- The outer link of a folding boom; it carries a water tube and an air hose to a moving carriage.
- Ends: two steel pivot blocks, 60 mm square, with upright faces 1,750 mm apart on the level. The far block is 225 higher than the near one.
- The blocks' pins are upright, so the link only swings sideways.
- Hose clips: two on the underside, 600 and 1,130 mm along from the near end. Each has one M5 screw, 8 mm to the side of the middle.
- Load: its own weight and about 0.5 kg/m of lines.
- The carriage drags it along, so it should be light. Mist.
- 24 a year.

The link is a light beam held at both ends. I choose 50 x 50 x 3 square tube in S235: it weighs 4.3 kg/m, welds to the blocks and leaves 5 mm of block on each side for the fillet. With its lines it bends by about 20 Nm, under 3 MPa, and sags less than 0.2 mm. Thinner wall would carry that too, but the clips' M5 threads are cut straight into it, and 3 mm gives them nearly four turns.

The rise of 225 over 1,750 is 7.3 degrees. Both ends are sawn to that angle, so they meet the upright faces without a gap, and the axis comes out at 1,764 mm.

The two clip holes lie underneath, 8 mm off the middle. That leaves the other side for the hose and the top free for the water tube.

The part in build123d (millimetres):

```python
"""Outer boom."""

import math
from itertools import product as combinations
from build123d import *

RIGHT = (1, 0, 0)
LEFT = (-1, 0, 0)


def grid(x, y, z):
    """All points with one of these x, y and z."""
    return list(combinations(*(v if isinstance(v, (list, tuple)) else [v] for v in (x, y, z))))


SMALL_TUBE = (50, 50, 3, 6)
POST_Z = (1925, 3015)
BOOM_Z, BOOM_STEP = 2465, 305
INNER_RISE = 45
OUTER_L = 1850
CLIP_OFF = 8
OUTER_CLIPS = (600, 1130)
KNUCKLE_X = (-30, 50)
KNUCKLE_H = 60
PIN_PAD_H = 50
BUSH_FLANGE = (44, 4)
KNUCKLE_UP = BUSH_FLANGE[1] + KNUCKLE_H / 2  # from a pin's seat to the middle of its knuckle
ELBOW_Z = BOOM_Z + INNER_RISE + PIN_PAD_H / 2 + KNUCKLE_UP
TIP_KNUCKLE_Z = POST_Z[1] - BOOM_STEP + PIN_PAD_H + KNUCKLE_UP
OUTER_SLOPE = math.degrees(math.atan2(TIP_KNUCKLE_Z - ELBOW_Z, OUTER_L - 2 * KNUCKLE_X[1]))
CUT = Mode.SUBTRACT
ACROSS = {"X": Plane.YZ, "Y": Plane.ZX, "Z": Plane.XY}


def rod(d, points, way, length, mode=Mode.ADD):
    with Locations(*(Plane(p, z_dir=way).location for p in points)):
        Cylinder(d / 2, length, align=(Align.CENTER, Align.CENTER, Align.MIN), mode=mode)


def prism(sketch, axis, ends, at=(0, 0), mode=Mode.ADD):
    """A sketch extruded along an axis. Its coordinates are (y, z) across X, (z, x) across Y and (x, y) across Z."""
    plane = ACROSS[axis].offset(min(ends))
    add(extrude(plane * Pos(*at) * sketch, amount=max(ends) - min(ends), dir=plane.z_dir, mode=Mode.PRIVATE), mode=mode)


def drill(d, points, way, depth):
    rod(d, points, way, depth, CUT)


def mitre(at, normal):
    """Saws off all that lies on the normal's side."""
    split(bisect_by=Plane(at, z_dir=normal), keep=Keep.BOTTOM)


def hollow(w, h, wall, r):
    with BuildSketch() as sketch:
        RectangleRounded(w, h, r)
        RectangleRounded(w - 2 * wall, h - 2 * wall, r - wall, mode=CUT)
    return sketch.sketch


length = OUTER_L
slope = OUTER_SLOPE
clips = OUTER_CLIPS
side = -1

end = (length - 2 * KNUCKLE_X[1]) / math.cos(math.radians(slope))
with BuildPart() as tube:
    prism(hollow(*SMALL_TUBE), "X", (-10, end + 10))
    mitre((0, 0, 0), Vector(LEFT).rotate(Axis.Y, slope))
    mitre((end, 0, 0), Vector(RIGHT).rotate(Axis.Y, slope))
    drill(5, grid(clips, -side * CLIP_OFF, side * SMALL_TUBE[1] / 2), (0, 0, -side), SMALL_TUBE[2])

result = tube.part
```
